Each rotor of a toy quadcopter is driven by a small motor through one pair of spur gears. Please design the gear on the motor, for a reduction of 6.33.

Heights count from the motor's front face. The shaft is 1.0 mm across and ends at 4.6 mm; a knurl 1.08 mm across runs from 0.8 to 3.6 mm. The mating wheel is acetal: 57 teeth, module 0.3, 20° pressure angle, profile shift −0.25, face from 1.0 to 3.0 mm, centre distance 9.95 mm. The housing's ceiling is at 8.8 mm.

Peak torque is 1.4 mN m, and speed reaches 38,000 rpm. It runs dry beside a warm motor. We need 200,000 a year.

A ratio of 6.33 against 57 teeth means 9 teeth. So few would be deeply undercut, so the profile is shifted by +0.25. That thickens the roots and balances the wheel's −0.25, which leaves the centre distance at its nominal value plus 0.05 mm of play.

The peak tooth load is small: 1.4 mN m / 1.35 mm = 1.0 N. Moulded PA6 carries it, runs quietly, and wears less against acetal than acetal on itself.

The bore is 0.99 mm, so the knurl bites by 0.09 mm and no key or glue is needed. The root circle is 2.1 mm across, which leaves 0.55 mm of wall round the bore. A small chamfer starts the shaft.

At 3.3 mm wide and seated 0.5 mm above the motor, the pinion covers the whole knurl and overhangs the wheel on both sides, so end play never shortens the contact.

The model, in build123d:

```python
"""Pinion. Pressed on the knurl of the motor's shaft. Its chamfered lower face lies on z = 0, which is 0.5 mm above the motor's front face."""

import math
from build123d import *

DRAFT = 1.0
MODULE = 0.3
PINION_TEETH = 9
SHIFT = 0.25
BACKLASH = 0.06
PINION_BORE = 0.99
PINION_WIDTH = 3.3


def polar(r, angle):
    return r * math.cos(math.radians(angle)), r * math.sin(math.radians(angle))


def pin(d, start, end, draft=DRAFT, mode=Mode.ADD):
    """A pin or hole along z: d across at start, and narrower by its draft toward end."""
    small = d / 2 - abs(end - start) * math.tan(math.radians(draft))
    on_end = (Align.CENTER, Align.CENTER, Align.MIN)
    with Locations((0, 0, min(start, end))):
        if draft == 0:
            Cylinder(d / 2, abs(end - start), align=on_end, mode=mode)
        else:
            Cone(*((d / 2, small) if start < end else (small, d / 2)), abs(end - start), align=on_end, mode=mode)


def lead_in(d, mouth, way, size=0.3):
    """The chamfer at the mouth of a hole that runs up (way 1) or down (way -1)."""
    pin(d + 2 * size + 0.2, mouth - way * 0.1, mouth + way * (size + 0.1), 45, Mode.SUBTRACT)


def toothed(teeth, shift):
    """The face of an involute spur gear of 20 degrees, with a tooth on +x."""
    pitch = MODULE * teeth / 2
    base, root, tip = pitch * math.cos(math.radians(20)), pitch - MODULE * (1.25 - shift), pitch + MODULE * (1 + shift)
    involute = lambda r: math.degrees(math.tan(a := math.acos(min(base / r, 1))) - a)
    thick = MODULE * (math.pi / 2 + 2 * shift * math.tan(math.radians(20))) - BACKLASH / 2
    half = lambda r: math.degrees(thick / 2 / pitch) + involute(pitch) - involute(r)
    radii, edges = (root, (root + 2 * tip) / 3 - 0.1, tip), []
    for k in range(teeth):
        at = 360 * k / teeth
        up, down = [polar(r, at - half(r)) for r in radii], [polar(r, at + half(r)) for r in radii[::-1]]
        edges += [Edge.make_three_point_arc(*up), Edge.make_line(up[-1], down[0]), Edge.make_three_point_arc(*down),
                  Edge.make_line(down[-1], polar(root, at + 360 / teeth - half(root)))]
    return Face(Wire(edges))


with BuildPart() as pinion:
    extrude(toothed(PINION_TEETH, SHIFT), PINION_WIDTH, dir=(0, 0, 1))
    pin(PINION_BORE, 0, PINION_WIDTH, 0, Mode.SUBTRACT)
    lead_in(PINION_BORE, 0, 1, 0.15)

result = pinion.part
```
